Two of these hang an unmanned aircraft's fuselage under its wing, one 55 mm each side of the centreline, between a bulkhead and a firewall 363.1 mm behind it. From the bulkhead's rear face, M6 wing bolts come down at 176.1 and 318.1 mm and reach 11 mm below the wing's flat underside, an M4 hatch screw comes down at 45.1 mm and reaches 10 mm, and M4 screws enter from both ends, 6.35 mm below that underside, up to 9.5 mm deep. A 3 mm plywood lid, which shuts the tank bay, is bonded along the bar's whole underside. In a 3.8 g pull-up the bulkhead loads the front end with 145 N downward and 265 N forward, with a factor of 1.5 wanted on yield; 80 are made a year.

Every neighbour but the lid arrives with a screw, and the lid needs only a flat face for its glue, so the piece is a solid bar with threads in it: 12.7 mm square 7075-T6, sawn to 363.1 mm, then drilled and tapped in a jig. Its full height gives the M6 bolts thread for all of their 11 mm.

The weakest section is at the front wing bolt, where the hole leaves 6.7 mm of width and a section modulus of 6.7 × 12.7²/6 = 180 mm³. The downward load makes 145 × 176 = 25.5 N m there, or 142 MPa; the pull adds 3 MPa. Against about 500 MPa that is a factor above three.

The vertical holes go right through, which is simple to tap and leaves no blind bottom for chips. They open on the lid's glue line, though, only 1.7 mm below the ends of the wing bolts: polyester tape 0.06 mm thick must cover their lower mouths before the lid is bonded, to keep glue out of the threads. The end holes are 16 mm deep, enough for the screws, and stop short of the hatch and rear wing-bolt holes.

The model, in CadQuery:

```python
"""Longeron. x runs aft, with the bulkhead's rear face at 500.875; y and z start at the bar's axis, z up, with the wing's underside at 6.35."""

import cadquery as cq

WING_X = 595
WING_BOLT_X = (82, 224)
BODY_END = 870
BULKHEAD_X = 485
BULKHEAD_T = 15.875
FIREWALL_T = 6
LONGERON_W = 12.7
LONGERON_H = 12.7
FIREWALL_X = BODY_END - FIREWALL_T
HATCH_SCREW_X = 546

LONGERON_X, LONGERON_THREAD = (BULKHEAD_X + BULKHEAD_T, FIREWALL_X), 16
LONGERON_TAPS = [(HATCH_SCREW_X, 4), *((WING_X + x, 6) for x in WING_BOLT_X)]

bar = (
    cq.Workplane("YZ", origin=(LONGERON_X[0], 0, 0))
    .rect(LONGERON_W, LONGERON_H)
    .extrude(LONGERON_X[1] - LONGERON_X[0])
)
for x, d in LONGERON_TAPS:
    bar = bar.faces(">Z").workplane(origin=(x, 0, 0)).hole(d)
for end in ("<X", ">X"):
    bar = bar.faces(end).workplane(origin=(0, 0, 0)).hole(4, LONGERON_THREAD)

result = bar
```
